Holds a hand-turned valve outside the side wall of an instrument. Datum: the valve's axis, with z 0 at the foot of its housing and z towards its tube end. The wall is a plane at x -30, parallel to the axis.

- Housing: 34 across, standing on z 0. Three M3 threads on radius 13, at 30, 150 and 270°. A nose 11.8 across reaches z -3.
- A 5 mm stop pin passes at radius 13.2, 60°, down to z -9.5.
- Knob: 36 across, with a pointer that reaches 25 from the axis; its back is at z -6. It turns 60° and must not touch anything but the pin.
- Wall: two 4.5 mm holes at y ±9, z 16, with room for nuts inside.
- Loads: 0.3 N m from the knob; 50 N along the axis when a sleeve catches it.
- Wiped with alcohol and dilute bleach.
- Quantity: 100 a year.

Two faces at a right angle are all that is needed, so one bend in laser-cut aluminium sheet does it, anodised against the wiping.

The face is 34 wide, like the housing, with 6 mm outer corners. It has a 12.5 hole for the nose, three 3.4 holes for screws and a 5.4 hole for the stop pin. The leg runs along the wall to z 24 and carries two pressed-in M4 studs, so the nuts go on from inside and the outside stays smooth.

Thickness is 3.04 mm. A 50 N push acts 28.5 mm from the leg's middle; across the stud holes, where 26 mm of width is left, the stress is at most 50 × 28.5 / 40 mm³ = 36 MPa, and this sheet yields near 190. Behind the face, the screw heads take 1.65 of the 2.96 mm before the knob, which leaves 1.3.

CAD program (CadQuery, mm):

```python
"""Valve bracket."""

import math
import cadquery as cq

SIDES = (1, -1)


def sin(a):
    return math.sin(math.radians(a))


def cos(a):
    return math.cos(math.radians(a))


def polar(r, a):
    return r * cos(a), r * sin(a)


M4 = (4, 0.7)
SLOT_PLAY = 0.4
CLEAR_M3 = 3.4
VALVE_OUT = 30
VALVE_D = 34
BRACKET_T = 3.04
BRACKET_R = 3.2
VALVE_PCR = 13
PANEL_HOLES = (30, 150, 270)
VALVE_HOLE = 12.5
KNOB_PIN_D = 5
KNOB_PIN_R = 13.2
KNOB_PIN_ANGLE = 60
BRACKET_STUDS = [(s * 9, 16) for s in SIDES]


def around(angles, r=VALVE_PCR):
    return [polar(r, a) for a in angles]


t, r = BRACKET_T, BRACKET_R
root = t + r - VALVE_OUT
top = r + 21

# the bent sheet, drawn from the side
bracket = (
    cq.Workplane("XZ")
    .moveTo(VALVE_D / 2, -t)
    .lineTo(root, -t)
    .threePointArc((root - (r + t) * cos(45), r - (r + t) * sin(45)), (-VALVE_OUT, r))
    .lineTo(-VALVE_OUT, top)
    .lineTo(-VALVE_OUT + t, top)
    .lineTo(-VALVE_OUT + t, r)
    .threePointArc((root - r * cos(45), r - r * sin(45)), (root, 0))
    .lineTo(VALVE_D / 2, 0)
    .close()
    .extrude(VALVE_D / 2, both=True)
    .edges("|Z and >X")
    .fillet(6)
)

# valve, panel screws and knob pin
bracket = (
    bracket.copyWorkplane(cq.Workplane("XY"))
    .hole(VALVE_HOLE)
    .copyWorkplane(cq.Workplane("XY"))
    .pushPoints(around(PANEL_HOLES))
    .hole(CLEAR_M3)
    .copyWorkplane(cq.Workplane("XY"))
    .pushPoints(around([KNOB_PIN_ANGLE], KNOB_PIN_R))
    .hole(KNOB_PIN_D + SLOT_PLAY)
)

# stud holes through the leg
bracket = (
    bracket.copyWorkplane(cq.Workplane("ZY", origin=(-VALVE_OUT, 0, 0)))
    .pushPoints([(z, y) for y, z in BRACKET_STUDS])
    .hole(M4[0])
)

result = bracket
```
